Three 62-tooth gears of module 1.5, their axes 67.5 mm from the motor's, take the drive of a robot's shoulder from this pinion. All distances start at the motor's flange face: a 28 mm collar ends at 6 mm, the 22 mm shaft with a 6 mm key and an M8 end thread stops at 48 mm, the gears' teeth lie from 33.5 to 48.5 mm, and a lip seal for a 50 mm running surface sits from 6 to 14 mm. The seal stays in the housing and keeps grease from the motor, which fitters must be able to draw out with the pinion still on it. Torque peaks at 60 N m, in both directions, at up to 3,710 rpm. Yearly need: 300.

Centres of 67.5 mm with 62 teeth leave 28 for the pinion, 45 mm over the tips. That is less than the seal's 50 mm, so the teeth slip through the lip when the motor is drawn.

The seal runs on a 50 mm land from 6 to 14 mm, part of the same piece. The land's edge toward the teeth enters the lip when the motor goes back in. A plain 0.3 mm chamfer would be 49.4 mm across at its face and could cut the lip, so that edge has a polished radius of 1 mm. It starts at 48 mm and leaves the land its full 50 mm up to 13 mm from the flange. Between land and teeth the pinion is necked to 36 mm, which gives the hob room to run out and still leaves 4.2 mm over the keyway. The teeth run from 32 to 48.5 mm. Three gears share the 60 N m, about 950 N at each mesh, or some 120 MPa at the tooth root. 16MnCr5, case-hardened and ground, suits both the flanks and the seal's land. The hub ends 0.5 mm beyond the shaft, so that an end washer can clamp it. The washer must lie on liquid gasket to shut the keyway, or grease runs along it, under the seal, to the motor.

The model, in CadQuery:

```python
"""L pinion."""

import math
import cadquery as cq

LEAD_IN = 0.5
KEY_WIDTH, KEY_DEPTH = 6, 2.8  # DIN 6885: width, depth in hub
SHAFT = 22
COLLAR = 6
REACH = 48
SEAL_LAND, LAND_END = 50, 14
LAND_ROUND = 1  # polished; leads the land into the seal's lip when the motor goes back in

module, count, hub, start = 1.5, 28, 36, 32
end = REACH + 0.5


def polar(r, angle):
    return r * math.cos(math.radians(angle)), r * math.sin(math.radians(angle))


def teeth(module, count, z, addendum=1):
    """The outline of a 20 degree involute gear, thinned by a twentieth of the module; a tooth lies on +x."""
    pitch_r = module * count / 2
    base_r, tip_r, root_r = pitch_r * math.cos(math.radians(20)), pitch_r + addendum * module, pitch_r - 1.25 * module

    def involute(r):
        angle = math.acos(min(base_r / r, 1))
        return math.degrees(math.tan(angle) - angle)

    def half(r):
        return 90 / count - math.degrees(0.025 * module / pitch_r) + involute(pitch_r) - involute(r)

    radii = (root_r, pitch_r, tip_r)
    outline = cq.Workplane("XY", origin=(0, 0, z))
    for k in range(count):
        at = 360 * k / count
        rise = [polar(r, at - half(r)) for r in radii]
        fall = [polar(r, at + half(r)) for r in radii[::-1]]
        outline = outline.lineTo(*rise[0]) if k else outline.moveTo(*rise[0])
        outline = outline.threePointArc(rise[1], rise[2]).lineTo(*fall[0]).threePointArc(fall[1], fall[2])
    return outline.close()


land_r, neck_r, tip_r, bore_r = SEAL_LAND / 2, hub / 2, module * (count + 2) / 2, SHAFT / 2

# A turned blank with a lead-in on each outer corner
blank = (
    cq.Workplane("XZ")
    .moveTo(bore_r + LEAD_IN, COLLAR)
    .lineTo(land_r - LEAD_IN, COLLAR)
    .lineTo(land_r, COLLAR + LEAD_IN)
    .lineTo(land_r, LAND_END - LAND_ROUND)
    .tangentArcPoint((land_r - LAND_ROUND, LAND_END), relative=False)
    .lineTo(neck_r, LAND_END)
    .lineTo(neck_r, start)
    .lineTo(tip_r, start)
    .lineTo(tip_r, end - LEAD_IN)
    .lineTo(tip_r - LEAD_IN, end)
    .lineTo(bore_r + LEAD_IN, end)
    .lineTo(bore_r, end - LEAD_IN)
    .lineTo(bore_r, COLLAR + LEAD_IN)
    .close()
    .revolve(360, (0, 0, 0), (0, 1, 0))
    .rotate((0, 0, 0), (0, 0, 1), 180 / count)
)

# Teeth from start to the far end
kept = (
    teeth(module, count, start - 1, 1.1)
    .extrude(end - start + 2)
    .union(cq.Workplane("XY", origin=(0, 0, COLLAR - 1)).circle(module * count).extrude(start - COLLAR))
)

# Keyway
keyway = (
    cq.Workplane("XY", origin=(0, 0, COLLAR))
    .box(bore_r + KEY_DEPTH, KEY_WIDTH, REACH + 1 - COLLAR, centered=(False, True, False))
)

result = blank.intersect(kept).cut(keyway)
```
